- Customers fix their own camera or gimbal to this piece, which closes an opening in a drone's belly. Their hole patterns are unknown.
- Datum: the middle of the recess it sits in.
- The recess is 84 across and 110 along, with corners of radius 7, and 2.5 deep. Behind it is an opening of 66 x 88.
- Four M3 threaded inserts, 5 deep, lie at 35 either side and 48 fore and aft.
- The piece must not stand out of the recess; screw heads may.
- It carries 1.5 kg hanging below, with landings at 3 g, so 44 N.
- Light rain, mud, 0 to 40 °C.
- Dealers drill it and replace it with hand tools.
- Yearly need: 200, plus spares.

Since each camera has its own holes, the best plate is a blank that a dealer can drill. That rules out ribs or a moulded pattern. Phenolic laminate drills cleanly, stands wet and is stiff for its weight. It is routed from sheet.

The outline is 82 x 108 with corners of 6, which leaves 1 all round in the recess. At 2 thick it lies 0.5 inside the belly. As a strip held only at its ends, 96 apart, it would see 44 x 96 / 4 = 1060 N mm. Its modulus is 82 x 2² / 6 = 55 mm³, so the stress is 19 MPa, low for this laminate.

Four 3.4 holes on 70 x 96 match the inserts. The middle stays whole, so that any pattern fits over the opening.

The model, in build123d:

```python
"""Payload plate."""

from build123d import *

THIN_PLATE = 2
CLEAR = {3: 3.4, 4: 4.5, 5: 5.3, 10: 10.2, 12: 12.2, 16: 16.2}  # clearance holes by thread
PAYLOAD_PLATE = (82, 108)
PAYLOAD_HOLES = (70, 96)
CUT = Mode.SUBTRACT
Z = Vector(0, 0, 1)
SIDES = (1, -1)  # left, right


def corners(width, length):
    return [(sx * width / 2, sy * length / 2) for sx in SIDES for sy in SIDES]


def holes(places, d):
    with Locations(*places):
        Circle(d / 2, mode=CUT)


def flat(sketch, thickness):
    with BuildPart() as plate:
        extrude(sketch, amount=thickness, dir=Z)
    return plate.part


with BuildSketch() as outline:
    RectangleRounded(*PAYLOAD_PLATE, 6)
    holes(corners(*PAYLOAD_HOLES), CLEAR[3])

result = flat(outline.sketch, THIN_PLATE)
```
